Four status lamps on a circuit board must be seen from above a sealed metal cover, each through its own light guide, which makes 12,000 guides a year. Above the machine's base plate, the board's face lies at 111.4 mm, though the stack of boards that it tops may stray by 1.5 mm each way, and its lamp needs the first 1.5 mm; the cover has a 3 mm hole straight over the lamp from height 127.5 to 132.7 mm, and a label 0.25 mm thick lies on top with a window of 3.2 mm. The guide is fitted from inside, must stay put when the cover is handled, and has to be watertight in its hole against jets.

Clear polycarbonate carries the light and takes knocks from outside. The guide is a straight round rod, 18.4 mm long, moulded lying in the parting of the tool.

At 2.85 mm its diameter leaves 0.075 mm all round in the 3 mm hole, which clear sealant fills along 5.2 mm. A press fit would need no sealant but could crack the plastic, and wouldn't be sure to keep water out.

A collar of 4.45 mm stops against the underside of the hole and sets the height. The tip then ends flush with the label, at 132.95 mm, where nothing catches on it. The foot tapers slightly and hangs 3.2 mm over the board, which clears the lamp by 1.7 mm, and by 0.2 mm with the board 1.5 mm high. Hung at 2 mm it would clear the lamp by only 0.5 mm: with the board 1.5 mm high, lamp and foot would overlap by 1 mm, and closing the cover would crush the lamp or bend the board, as the collar keeps the guide from giving way upward. The gate is on the collar, so its mark stays away from both ends that pass the light.

The model, in build123d:

```python
"""Light pipe. Set in the cover with clear sealant, from inside up to its collar; the foot stands just over the lamp"""

from build123d import *

ROOF_Z = 132.7
LABEL_T = 0.25
LAMP_BOSS_Z = 127.5
PIPE_D, PIPE_LIFT = 2.85, 3.2  # room for sealant round a light pipe; its foot over the board, clear of the lamp even when the stack stands 1.5 high
BOARD_T = 1.6
POWER_BOARD_Z = 31
STANDOFF_L = (22, 30, 22)
STACK_Z = [POWER_BOARD_Z + k * BOARD_T + sum(STANDOFF_L[:k]) for k in range(4)]

r, foot, tip = PIPE_D / 2, STACK_Z[3] + BOARD_T + PIPE_LIFT, ROOF_Z + LABEL_T
with BuildPart() as pipe:
    with BuildSketch(Plane.XZ):
        Polygon((0, foot), (r - 0.1, foot), (r, LAMP_BOSS_Z - 1.2), (r + 0.8, LAMP_BOSS_Z - 1.2), (r + 0.8, LAMP_BOSS_Z), (r, LAMP_BOSS_Z),
                (r, tip - 0.2), (r - 0.1, tip), (0, tip), align=None)
    revolve(axis=Axis.Z)

result = pipe.part
```
